- This part clamps the floor of a vibrating bowl onto its drive. The bowl carries 20 kg and is swung to and fro at 100 Hz, so added mass costs stroke.
- The floor is 3 mm thick. It has twelve arc slots on a 320 mm circle, each 6.6 mm wide and 23.4 mm long, so that the bowl can be turned before clamping. No dirt should fall into them.
- Twelve M6 threads lie under the slots, on the same circle. The cap screws have heads 10 mm wide and 6 mm high.
- A 299.9 mm spigot stands 1 mm above the floor, chamfered there.
- A cone covers everything. Its inside radius is 183 mm, where it is 12 mm high above the floor, and it rises evenly to 33 mm at 18 mm radius.
- Dry indoor use; 100 a year.

Directly on a 6.6 mm slot, a 10 mm screw head would bear on only 1.7 mm at each side. A ring under all twelve heads spreads their force over the floor and covers the slots.

Its width runs from 300.2 to 340 mm in diameter. The slots lie between 313 and 327 mm, so they are covered with more than 6 mm at each side. The bore clears the spigot. The ring has twelve round 6.6 mm holes, since it stays put while the bowl turns under it.

Its thickness is 6 mm. The screw heads then end 12 mm above the floor. Over their outer edge, at 165 mm radius, the cone is 14.3 mm high, which leaves 2.3 mm. A 9 mm ring would push the heads into the cone.

The ring swings with the bowl, so it is aluminium: 118 cm³ weigh 0.32 kg, against 0.92 kg in steel. It is flat, so laser cutting makes it complete.

The model, in build123d:

```python
"""Mounting ring. It clamps the bowl's floor onto the drive, and covers the floor's slots."""

from math import cos, radians, sin
from build123d import *

UP = (Align.CENTER, Align.CENTER, Align.MIN)
DOWN = (Align.CENTER, Align.CENTER, Align.MAX)
CLEAR = {3: 3.4, 4: 4.5, 5: 5.5, 6: 6.6, 8: 9, 10: 11, 12: 13}
SPIGOT_D = 300
BOWL_CIRCLE = 320
BOWL_SCREWS = 12
SPIGOT_FIT = 0.1
RING_D, RING_T = 340, 6


def polar(radius, angle):
    return Vector(radius * cos(radians(angle)), radius * sin(radians(angle)))


def circle_of(diameter, count, z=0, start=0):
    return [Pos(0, 0, z) * Pos(polar(diameter / 2, start + 360 * k / count)) for k in range(count)]


def holes(places, diameter, depth):
    """Holes that run against the z of each place."""
    with Locations(*places):
        Cylinder(diameter / 2, depth, align=DOWN, mode=Mode.SUBTRACT)


with BuildPart() as ring:
    Cylinder(RING_D / 2, RING_T, align=UP)
    Hole(SPIGOT_D / 2 + SPIGOT_FIT)
    holes(circle_of(BOWL_CIRCLE, BOWL_SCREWS, RING_T), CLEAR[6], RING_T)

result = ring.part
```
